- Stops glasses sliding on a robot's shoulder tray while it drives, and hides the tray's screws.
- Datum: the axis of the robot's neck, which rises through the tray; y rearward, in mm.
- Flat floor: about 237 wide, from y −103 to y 150, with large rounded corners; the side walls curve up beyond it.
- A raised collar round the neck is 59 across, and about 61 where it runs into the floor.
- It must come off for washing with the head still on the neck.
- The tray's four recessed screws lie at x ±62, y −80 and y 85.
- Up to 3 kg of drinks; spills, daily washing.
- 1,000 a year.

Wet glasses need grip, and the mat is washed every day, so it is 1.5 mm silicone sheet. A flat outline in soft sheet is a job for a steel-rule die.

The mat is 234 mm wide and 250 mm long and follows the floor's corners. That keeps it just inside the curve where the walls begin, so its edge lies flat and doesn't tip a glass.

A 61 mm hole clears the collar. With the head on, a closed ring couldn't be taken off, so a 3 mm slit runs from the hole to the front edge. The mat opens there and peels off round the neck. That takes no tool, and it also bares the tray's four screws.

Nothing fastens it: silicone holds itself on a smooth floor, and the tray's walls keep it in place.

The part in FreeCAD (millimetres):

```python
"""Top mat. Its underside lies on z = 0, and the neck's axis stands at y = HINGE_Y, 35 mm behind the origin."""

import math
import FreeCAD as App
import Part
from FreeCAD import Vector

FULL = 0.73  # fullness of the corners in plan; 0.55 is a circle
BODY_REAR = 212
SIDE_DRAFT = 1.7
BODY_ROWS = [(170, 189, 40, 50, 3), (300, 171, 55, 52, 0.6), (450, 158, 78, 55, 0), (580, 151, 98, 58, 0), (712, 145, 118, 60, 0), (760, 143, 125, 61, 0)]
TOP_TRAY_FRONT = -78
TOP_TRAY_INSET = 16
MAT = 1.5
MAT_SLIT = 3
HINGE_Y = 35
NECK_D = 52
SIDES = (1, -1)  # left, right


def tan(degrees):
    return math.tan(math.radians(degrees))


def plan(z, half, y0, y1, front, rear, inset=0.0, draft=0.0):
    """A level section with full corners. front, rear: half width of the flat, and y where the corner meets the side, which narrows rearward by draft."""
    half, y0, y1 = half - inset, y0 + inset, y1 - inset
    edges = [
        Part.LineSegment(Vector(-front[0], y0, z), Vector(front[0], y0, z)).toShape(),
        Part.LineSegment(Vector(rear[0], y1, z), Vector(-rear[0], y1, z)).toShape(),
    ]
    for side in SIDES:
        on_side = lambda y: Vector(side * (half - abs(y - front[1]) * tan(draft)), y, z)
        edges.append(Part.LineSegment(on_side(front[1]), on_side(rear[1])).toShape())
        for (flat, y), end in ((front, y0), (rear, y1)):
            a, via, b = Vector(side * flat, end, z), on_side(end), on_side(y)
            corner = Part.BezierCurve()
            corner.setPoles([a, a + (via - a) * FULL, b + (via - b) * FULL, b])
            edges.append(corner.toShape())
    return Part.Face(Part.Wire(Part.sortEdges(edges)[0]))


def well_plan(z, inset):
    """The outline of the opening that the tray sits in, drawn in by inset."""
    half, corner, flat = BODY_ROWS[-2][1:4]
    return plan(z, half - TOP_TRAY_INSET, TOP_TRAY_FRONT, BODY_REAR - TOP_TRAY_INSET, (100, -48), (flat, corner), inset, SIDE_DRAFT)


part = well_plan(0, 12).extrude(Vector(0, 0, MAT))
part = part.cut(Part.makeCylinder(NECK_D / 2 + 4.5, MAT + 2, Vector(0, HINGE_Y, -1)))
slit = Part.makeBox(MAT_SLIT, HINGE_Y - TOP_TRAY_FRONT, MAT + 2, Vector(-MAT_SLIT / 2, TOP_TRAY_FRONT, -1))
part = part.cut(slit)  # it peels off round the neck

result = part
Part.show(result)
```
